- Short pipe joining a vacuum chamber's end plate to a DN160 flange. An experiment up to 130 mm across passes the upper one; the pump hangs from the lower.
- Datum: the plate's outer face. The plate has a socket 154.3 mm across and 4 deep, round a 150 hole.
- The flange, on the same axis, has a socket 154.3 across and 16 deep in its back, round a 150 hole. Its distance from the plate is free.
- M8 bolts on a 181 circle stick out 9.4 behind the flange, and 6.8 mm nuts go on there from behind. At the lower plate, 8 mm thick lugs lie over some of them.
- Load: 0.1 MPa of air outside; 2 kN m of twist if the pump seizes.
- High vacuum inside, bakes at 150 °C. Plate and flange are 304L.
- 80 a year.

The neck has to hold off the air, pass the experiment and leave room for nuts. It is 304L, like the plate and flange it is welded to, and is turned to size from 156 x 3 tube, so it enters both sockets with 0.3 mm of play.

The length is 52 mm: 4 in the plate, 16 in the flange and 32 free. Under a lug, the lug, bolt end and nut need 8 + 9.4 + 6.8 = 24.2 mm, which leaves 7.8 for handling the nut.

The 150 bore continues the holes at both ends and gives the experiment 10 mm all round. The wall is 2 mm. As an endless tube it buckles at 2.2 x 193,000 x (2/154)³ = 0.93 MPa, nine times the load; a 1 mm wall would buckle at 0.12. A seized pump puts 2,000,000/(2π x 76² x 2) = 28 MPa of shear in it, well within what 304L bears.

The part in CadQuery (millimetres):

```python
"""Neck. z = 0 is its end in the plate's socket, 4 mm below the plate's outer face; the flange is toward +z."""

import cadquery as cq

CF160_THICK = 22
CF160_TUBE = 154
CF160_WALL = 2
WELD_LIP = 6
NECK_FREE = 32
PLATE_SOCKET = 4
NECK_L = PLATE_SOCKET + NECK_FREE + CF160_THICK - WELD_LIP

outside = CF160_TUBE
bore = CF160_TUBE - 2 * CF160_WALL

result = cq.Workplane("XY").circle(outside / 2).circle(bore / 2).extrude(NECK_L)
```
